A driverless pallet truck carries two small safety scanners low in its nose. Each hangs below a steel floor plate, and this part holds it there.

Datum: centre of the scanner's top face, x forward, z up.
- The scanner's top is 54 x 54 mm, with two 4.5 mm holes through a 5 mm base at x = -21, y = ±21. They take M4 x 10 screws, driven from below.
- The floor plate's underside is at z = 35. It is flat mild steel, 8 mm thick.
- The scanner weighs 0.18 kg. Its aim must not shift, since its field protects people.
- A fitter must be able to change the scanner without reaching above the part.
- Indoor use, dry and dusty.
- 600 a year.

The scanner needs a flat seat 35 mm below the floor plate and threads that need no nut behind them. A channel gives both in one piece: a 76 mm wide web to carry the scanner and two flanges that reach up to the plate and are welded there.

It is laser-cut from 4 mm S235 and folded twice. The load is only about 2 N, so thickness is set by the thread: 4 mm takes an M4 tapped straight into the web. An M4 x 10 screw leaves 5 mm beyond the scanner's base and fills that thread.

The part is 56 mm long, so the whole 54 mm scanner top bears on it. With two flanges the web is held on both sides and can't nod as a single bent leg would. Both ends stay open.

CAD program (build123d, mm):

```python
"""Scanner hanger."""

import math
from build123d import *

def sin(a): return math.sin(math.radians(a))


def tan(a): return math.tan(math.radians(a))


SIDES = (-1, 1)  # right, left
FLOOR_Z = 225
WING_T = 8
SCANNER_Z = 182
SCANNER_SCREW = 21
HANGER_T, HANGER_L, HANGER_W = 4, 56, 76


def outline(*corners):
    """A face from its corners (x, y), or (x, y, r) where the corner is rounded."""
    points = [Vector(c[0], c[1]) for c in corners]
    runs = []
    for k, (corner, here) in enumerate(zip(corners, points)):
        back, on = (points[k - 1] - here).normalized(), (points[(k + 1) % len(points)] - here).normalized()
        r, half = corner[2] if len(corner) > 2 else 0, back.get_angle(on) / 2
        runs.append([here + back * (r / tan(half)), here + (back + on).normalized() * (r / sin(half) - r), here + on * (r / tan(half))] if r else [here])
    edges = []
    for run, after in zip(runs, runs[1:] + runs[:1]):
        if len(run) == 3:
            edges.append(Edge.make_three_point_arc(*run))
        if (after[0] - run[-1]).length > 1e-6:
            edges.append(Edge.make_line(run[-1], after[0]))
    face = Face(Wire(edges))
    return face if face.normal_at().Z > 0 else -face


def shifted(corners, by):
    """The same open line, moved to its left."""
    ways = [(Vector(b[0], b[1]) - Vector(a[0], a[1])).normalized() for a, b in zip(corners, corners[1:])]
    moved = []
    for corner, a, b in zip(corners, ways[:1] + ways, ways + ways[-1:]):
        step = Vector(-(a + b).Y, (a + b).X) * (by / (1 + a.dot(b)))
        moved.append((corner[0] + step.X, corner[1] + step.Y, *(r - by * math.copysign(1, a.cross(b).Z) for r in corner[2:])))
    return moved


def strip(corners, thickness):
    """Section of a folded sheet that lies to the left of the line."""
    return outline(*corners, *shifted(corners, thickness)[::-1])


def rod(d, z0, z1, x=0, y=0):
    return Solid.make_cylinder(d / 2, abs(z1 - z0), Plane((x, y, min(z0, z1))))


with BuildPart() as hanger:
    with BuildSketch(Plane.YZ):
        top, half = FLOOR_Z - WING_T - SCANNER_Z, HANGER_W / 2
        add(strip([(-half, top), (-half, 0, 2 * HANGER_T), (half, 0, 2 * HANGER_T), (half, top)], HANGER_T))
    extrude(amount=HANGER_L / 2, both=True)
    add([rod(4, 0, HANGER_T, -SCANNER_SCREW, s * SCANNER_SCREW) for s in SIDES], mode=Mode.SUBTRACT)

result = hanger.part
```
